A solar panel cleaning robot has two parallel rails. This cover closes the upper part of its top and carries a thin charging panel, bonded on all over. 200 a year.

Datum: midline x = 0, the cover's lower end y = 0, the rails' top z = 0.

- Rails: 40 mm wide, centred at x = ±105, outer faces at ±125.
- Neighbouring covers: faces at y = −0.5 and 1354.5.
- Panel: 248 × 1354 × 2.5 mm, 965 g, with M5 clearance holes at x = ±105 and y = 65, 665, 690 and 1327. The rails have nuts there.
- Panel's junction box: 30 × 40 mm, 14 mm deep, centred at x = 20, y = 110, with a 10 mm socket on each end along y.
- Bars on both rails' outer faces: 6 mm thick, y = 0 to 40, rising 1 mm above the rails.
- Cable tie round the right rail at y = 480: 4.8 mm wide, 1 mm thick.
- Outdoors, in full sun and rain.

The panel needs a flat, light bed 1354 mm long, and the rails already support it along both sides. I use 1 mm 5052-H32 sheet, laser-cut, folded and powder-coated white. Every opening is cut in the flat.

Both long edges fold down to 12 mm overall. This stiffens them and centres the cover on the rails, with 0.3 mm of play on each side.

The junction box hangs through a 34 × 64 mm opening, which leaves 2 mm round the box and its sockets. At the lower end, both edges are cut back to x = ±123 for 41 mm, so the bars can stand beside the sheet. The tie is as thick as the sheet. A 7 mm slot over the right rail, running out through the flange, lets it lie flush under the panel. Eight 5.5 mm holes match those in the panel.

CAD program (build123d, mm):

```python
"""Upper deck."""

from build123d import *

HANGER_Y = 1690
FAR_TIE_Y = (700, 2150)
CLEAR = {3: 3.4, 4: 4.5, 5: 5.5, 6: 6.6, 8: 9, 10: 10.5}  # clearance holes
RAIL = 40
RAIL_X = 105
RAIL_SIDE = RAIL_X + RAIL / 2
BAR_W = 40
DECK_T = 1
DECK_PLAY = 0.3
DECK_FLANGE = 12
UPPER_DECK_Y = (HANGER_Y - BAR_W / 2, 3024)
UPPER_DECK_SCREWS = (1735, 2335, 2360, 2997)
JUNCTION = (30, 40, 14)
JUNCTION_X = 20
JUNCTION_Y = (1480, 1780)
SOCKET_L = 10
TIE_SLOT = 7
SIDES = {-1: "left", 1: "right"}


def beside(path, gap, closed=False):
    """The path moved sideways, to its left."""
    path, out = [Vector(p) for p in path], []
    for i, p in enumerate(path):
        ways = [(b - a).normalized() for a, b in ((path[i - 1], p), (p, path[(i + 1) % len(path)]))]
        if not closed and i in (0, len(path) - 1):
            ways = [ways[i == 0]] * 2
        left = [Vector(-w.Y, w.X) for w in ways]
        out.append(p + (left[0] + left[1]) * (gap / (1 + left[0].dot(left[1]))))
    return out


def folded(path, thickness, radius):
    """Section of a bent sheet: the path is one face, and the metal lies to its left."""
    face, back = [Vector(p) for p in path], beside(path, thickness)
    with BuildSketch() as section:
        Polygon(*face, *back[::-1], align=None)
        for i in range(1, len(face) - 1):
            left_turn = (face[i] - face[i - 1]).cross(face[i + 1] - face[i]).Z > 0
            for corner, outside in ((face[i], left_turn), (back[i], not left_turn)):
                fillet(section.vertices().sort_by_distance(corner)[0], radius + thickness * outside)
    return section.sketch


def channel(span, screws, thickness, flange=DECK_FLANGE):
    """A length of the white top, which lies on both rails; y = 0 is its lower end, z = 0 its underside."""
    half = RAIL_SIDE + DECK_PLAY + thickness
    section = folded([(half, thickness - flange), (half, thickness), (-half, thickness), (-half, thickness - flange)], thickness, thickness)
    with BuildPart() as top:
        extrude(Plane.XZ * section, span[1] - span[0], dir=(0, 1, 0))
        with Locations(*[(side * RAIL_X, y - span[0]) for side in SIDES for y in screws]):
            Hole(CLEAR[5] / 2)
    return top.part


def deck(span, screws, junction, ties):
    with BuildPart() as top:
        add(channel(span, screws, DECK_T))
        with BuildSketch():
            with Locations((JUNCTION_X, junction - span[0])):
                RectangleRounded(JUNCTION[0] + 4, JUNCTION[1] + 2 * SOCKET_L + 4, 3)  # the panel's junction box hangs through
            with Locations(*[(side * RAIL_X, y - span[0]) for side, y in ties]):
                Rectangle(RAIL + 10, TIE_SLOT)
        extrude(amount=DECK_FLANGE, both=True, mode=Mode.SUBTRACT)
    return top.part


with BuildPart() as top:
    add(deck(UPPER_DECK_Y, UPPER_DECK_SCREWS, JUNCTION_Y[1], [(1, FAR_TIE_Y[1])]))
    with Locations(*[(side * RAIL_SIDE, 0) for side in SIDES]):
        Box(4, 2 * BAR_W + 2, 3 * DECK_FLANGE, mode=Mode.SUBTRACT)  # room for the hanger bars

result = top.part
```
